A filter bowl for compressed air drains through a 6 mm hole in its floor, flared to 7.5 mm over the top 1.3 mm. The moving valve part must shut it from inside with a 4 x 1.5 mm O-ring while there is pressure, up to 15 bar, and lift 1.5 mm when the line is vented. A spring, 5.4 mm outside and 4.6 mm inside, lifts it with 1.2 N; its foot stands 8 mm below the floor and it is 6 mm long with the valve shut. Ribs under the spring leave a 3.9 mm round passage. A moulded knob with a 3.44 mm bore, lying 18 to 25 mm below the floor, is fixed to it from outside so that a push opens it. It stands in water; 50,000 a year.

Pressure does the closing: at 15 bar it acts on up to 44 mm² and holds the shuttle down with as much as 66 N. The spring's 1.2 N only wins below about 0.3 bar, which is when the line is being vented.

The part is a long stem with a head, turned from brass bar and nickel-plated against standing water. The 9 mm head can't pass the hole and backs up the O-ring. Under it is a 4.3 mm neck, 1.6 mm long, for the ring, then a thin 5.5 mm collar that keeps the ring in place and takes the spring's push.

The stem is 3.5 mm in diameter, so it passes the ribs and leaves the bore open for water. It reaches 5 mm into the knob, whose bore is 0.06 mm smaller and grips it. On a plain stem that grip is friction alone and fades as the plastic creeps, yet a push at 15 bar loads it with up to 66 N. So the stem's last 5 mm carry a diamond knurl, 3.6 mm over its crests. These stand 0.08 mm into the plastic, which creeps in between them, so the knurl bites against the push as well as the turn; it still passes the ribs. The model shows it as a plain band of its outside diameter.

The model, in build123d:

```python
"""Drain shuttle, stem down. Its heights count from the underside of the head, 0.3 mm above the bowl's floor with the valve shut."""

from build123d import *

EDGE = 0.3
FINE_GROOVE = 1.6
PORT_HEIGHT = 122
BOWL_Z = -93
BOWL_FLOOR = -4
WEB_BOTTOM = 2
DRAIN_BORE = 6
DRAIN_SEAT_H = 1.3
SHUTTLE_D, SHUTTLE_HEAD, SHUTTLE_NECK_D, SHUTTLE_COLLAR_D, SHUTTLE_COLLAR_END, SHUTTLE_STEM_D = 9, 1.5, 4.3, 5.5, -2.3, 3.5
KNURL_D, KNURL_L = 3.6, 5  # diamond knurl that holds the knob, over its crests; drawn as a plain band
DRAIN_Z = -PORT_HEIGHT
SHUTTLE_Z = BOWL_Z + BOWL_FLOOR - DRAIN_SEAT_H + FINE_GROOVE
CUT = Mode.SUBTRACT


def revolved(profile, plane=Plane.XY, mode=Mode.ADD):
    """Revolves (radius, height) points about the plane's normal; a third number rounds that corner."""
    with BuildSketch(Plane(plane.origin, plane.x_dir, -plane.y_dir)) as section:
        Polygon(*[point[:2] for point in profile], align=None)
        for r, z, radius in (point for point in profile if len(point) == 3):
            fillet(section.vertices().sort_by_distance((r, z))[0], radius)
    revolve(section.sketch, Axis(plane.origin, plane.z_dir), mode=mode)


def grooved(d, root_d, middle, width):
    """The four corners of a groove, rising."""
    low, high = middle - width / 2, middle + width / 2
    return [(d / 2, low), (root_d / 2, low), (root_d / 2, high), (d / 2, high)]


def shuttle_profile():
    """From the tip to the underside of the head."""
    end, knurl, stem, collar = DRAIN_Z + WEB_BOTTOM - SHUTTLE_Z, KNURL_D / 2, SHUTTLE_STEM_D / 2, SHUTTLE_COLLAR_D / 2
    return [(knurl - EDGE, end), (knurl, end + EDGE), (knurl, end + KNURL_L), (stem, end + KNURL_L), (stem, SHUTTLE_COLLAR_END), (collar, SHUTTLE_COLLAR_END), (collar, 0), (SHUTTLE_D / 2, 0)]


profile = shuttle_profile()
with BuildPart() as shuttle:
    revolved([(0, profile[0][1]), *profile, (SHUTTLE_D / 2, SHUTTLE_HEAD), (0, SHUTTLE_HEAD)])
    revolved(grooved(DRAIN_BORE, SHUTTLE_NECK_D, -FINE_GROOVE / 2, FINE_GROOVE), mode=CUT)

result = shuttle.part
```
